A plastic fuel tank stands in a cradle between two steel cross tubes of a mower. Something must keep it down when the machine bounces or stands on a bank, and come off quickly when the tank is changed. One per machine, 300 a year.

- Datum: the top of the cross tubes. The tank's top is level with it.
- The tubes are 30 mm wide with their middles 217 mm apart. The tank fills the gap between them to within 2 mm each side.
- Each tube has an M5 stud, 12 mm long, on its middle.
- The tank weighs 8 kg when full. Allow for a net lift of 160 N.
- The fuel outlet's collar starts 45 mm to one side of the line between the studs. The lid is 50 mm above.
- Petrol vapour, damp and dust.

Tank and tubes are level, so a flat strip across all three holds the tank with no bends at all. It is cut by laser from 3 mm S235.

The strip is 247 mm long, which covers both tubes to their outer edges, and 30 mm wide, which leaves 30 mm to the fuel outlet. As a beam between the studs, with the lift spread along it, it sees about 160 N × 217 mm / 8 = 4.3 N m. Over 30 × 3 mm that is 96 MPa, well below the steel's yield. At 2 mm it would be 217 MPa, too close.

The holes are 6.6 mm for M5 studs, since the tubes are welded into a hull and their distance varies. The corners are rounded by 4 mm, to spare the hands that lift the tank. It is zinc plated, so it needs no masking and survives being taken off.

The model, in build123d:

```python
"""Tank strap."""

from build123d import *

SHEET = 3
WIDE = {5: 6.6, 6: 7.5}  # clearance holes that take up a weldment's error
TUBE = 30
CROSS_Y = (-362, -145)


def middle(pair):
    return (pair[0] + pair[1]) / 2


def span(pair):
    return abs(pair[1] - pair[0])


def rounds(plane, d, spots, start, end, mode=Mode.ADD):
    """Round bosses at the spots of a plane, from one height to another."""
    with BuildSketch(plane.offset(start)) as sketch:
        with Locations(*spots):
            Circle(d / 2)
    extrude(sketch.sketch, end - start, dir=plane.z_dir, mode=mode)


def holes(plane, d, spots, start, end):
    rounds(plane, d, spots, start, end, Mode.SUBTRACT)


def block(x, y, z, radius=0, mode=Mode.ADD):
    """A box between three pairs of coordinates, with its upright edges rounded."""
    with BuildSketch(Plane.XY.offset(min(z))) as sketch:
        with Locations((middle(x), middle(y))):
            RectangleRounded(span(x), span(y), radius) if radius else Rectangle(span(x), span(y))
    extrude(sketch.sketch, span(z), mode=mode)


CRADLE_Y = (CROSS_Y[0] - TUBE / 2, CROSS_Y[1] + TUBE / 2)

with BuildPart() as strap:
    block((-15, 15), CRADLE_Y, (0, SHEET), 4)
    holes(Plane.XY, WIDE[5], [(0, y) for y in CROSS_Y], 0, SHEET)

result = strap.part
```
